A 1-tonne mobile robot stands on three rocking arms. This part is the hub of an arm, and turns a few degrees about a fixed pin.

- Pin: 25 mm, held in cheeks 68 mm apart.
- Bearings: two flanged bronze bushes, 25 x 32 x 32, one from each end; flange 39 across and 3.5 thick, included in the length.
- Arm: a steel plate, 15 or 20 mm thick, at mid-length of the hub. Its hole is cut to suit.
- Loads: up to 6.9 kN across the pin in a hard stop. At a floor joint 4.8 kN, with a tilting moment of 240 N m, as the wheels stand beside the arm's plane and below the pin.
- The arm must not rub on the cheeks.
- 600 a year; dust, no water.

The tilting moment wants the bushes as far apart as the cheeks allow. Two flanges take 7 of the 68 mm. A 60 mm boss leaves 1 mm of end play in all, so the bronze flanges meet the cheeks and the steel never does. The bushes' middles then lie 35 mm apart, and at a floor joint the moment loads one of them with 240 / 0.035 = 6.9 kN on top of its half of the 4.8.

I turn it from thick S355 tube, which welds well to the arm. The outside is 50 mm, so the wall is 9 mm: it backs the whole 39 mm flange and leaves metal for the weld. The 32 mm seat is bored after welding, since the heat would pull a finished bore out of round and pinch the bushes. A 1 mm chamfer at each mouth leads them in.

The model, in FreeCAD:

```python
"""Pivot boss."""

import FreeCAD as App
import Part
from FreeCAD import Vector

BOSS_D = 50
BOSS_L = 60
BOSS_BORE = 32
CHAMFER = 1


def turned(*profile):
    """A body of revolution through (diameter, z) corners; a third number chamfers that corner."""
    corners = [Vector(p[0] / 2, 0, p[1]) for p in profile]
    points = []
    for i, p in enumerate(profile):
        corner = corners[i]
        if len(p) == 3:
            for neighbour in (corners[i - 1], corners[(i + 1) % len(corners)]):
                points.append(corner + (neighbour - corner).normalize() * p[2])
        else:
            points.append(corner)
    face = Part.Face(Part.makePolygon(points + [points[0]]))
    return face.revolve(Vector(0, 0, 0), Vector(0, 0, 1), 360)


result = turned((BOSS_BORE, 0, CHAMFER), (BOSS_D, 0, CHAMFER), (BOSS_D, BOSS_L, CHAMFER), (BOSS_BORE, BOSS_L, CHAMFER))
Part.show(result)
```
